- Houses the motor of a spinning spray disc at the foot of a drone's stalk.
- Datum: centre of the upper face, z up.
- Motor: 35 mm across, 29 mm long, 250 W. Two M3 threads in its lower face at 8 mm either side of the axis; a 5 mm shaft points down. Its heat must reach the air through this part.
- Above: a 50 mm flange with a spigot 35 mm across and 2 mm deep.
- Below: a 50 mm feed ring with a flat gasket, 23 mm bore.
- Three M3 screws run from the flange through to the feed ring, on a radius of 21 mm at 30°, 150° and 270°.
- Farm chemicals all day, washed daily.
- 800 a year.

Heat and roundness decide this one: a cup turned from 6061-T6, which leads the motor's heat straight to its outside.

The cup is anodised all over, with a sealed film 0.02 mm thick. Left bare, it would be pitted by farm chemicals and daily washing, the gasket's face included. The film costs the motor well under 1 °C and takes about 0.02 mm off the bore, which still clears the motor and the spigot.

The bore is 35.1 mm and 32 mm deep: 29 mm for the motor, 2 mm for the spigot and 1 mm of air. The floor is 3 mm thick, with an 8 mm hole for the shaft and two screw holes for the motor. That makes 35 mm in all.

At 50 mm outside, the wall has room for the three long screws. Their 3.4 mm holes leave 1.7 mm inside and 2.3 mm outside.

Seven grooves, 2 mm wide and 1.2 mm deep, add about 45% to the outer surface. They leave 1.1 mm over the screw holes, so they should go no deeper. The lower face stays flat for the gasket.

CAD program (CadQuery, mm):

```python
"""Nozzle body. Anodised all over, 0.02 thick, and sealed; the sizes are those before the film."""

import math
import cadquery as cq

NOZZLE_D = 50
NOZZLE_L = 35
NOZZLE_BORE, NOZZLE_FLOOR, NOZZLE_SCREW_R, NOZZLE_SCREW_ANGLES, NOZZLE_HOLE_D = 35.1, 3, 21, (30, 150, 270), 8
NOZZLE_RIBS, RIB_PITCH, RIB_GROOVE_W, RIB_GROOVE_D, RIB_FIRST = 7, 3.5, 2, 47.6, 7
DISC_MOTOR_HOLE_R = 8
CLEAR = {3: 3.4, 4: 4.5, 5: 5.5, 6: 6.6, 8: 9}
SIDES = (-1, 1)


def sin(a):
    return math.sin(math.radians(a))


def cos(a):
    return math.cos(math.radians(a))


def polar(r, angle):
    return (r * cos(angle), r * sin(angle))


def turned(profile):
    """A round piece, from the (diameter, z) corners of its half section."""
    return cq.Workplane("XZ").polyline([(d / 2, z) for d, z in profile]).close().revolve(360, (0, 0), (0, 1))


NOZZLE_SCREWS = [polar(NOZZLE_SCREW_R, a) for a in NOZZLE_SCREW_ANGLES]
NOZZLE_INSIDE = [(NOZZLE_BORE + 1, 0), (NOZZLE_BORE, -0.5), (NOZZLE_BORE, NOZZLE_FLOOR - NOZZLE_L), (NOZZLE_HOLE_D, NOZZLE_FLOOR - NOZZLE_L), (NOZZLE_HOLE_D, -NOZZLE_L)]
RIB_GROOVES = [-RIB_FIRST - k * RIB_PITCH for k in range(NOZZLE_RIBS)]
DISC_MOTOR_HOLES = [(side * DISC_MOTOR_HOLE_R, 0) for side in SIDES]

body = turned([(NOZZLE_D, -NOZZLE_L), (NOZZLE_D, 0), *NOZZLE_INSIDE])
for z in RIB_GROOVES:
    body = body.cut(turned([(RIB_GROOVE_D, z), (NOZZLE_D + 1, z), (NOZZLE_D + 1, z - RIB_GROOVE_W), (RIB_GROOVE_D, z - RIB_GROOVE_W)]))
body = body.cut(
    cq.Workplane("XY")
    .pushPoints(NOZZLE_SCREWS + DISC_MOTOR_HOLES)
    .circle(CLEAR[3] / 2)
    .extrude(-NOZZLE_L)
)

result = body
```
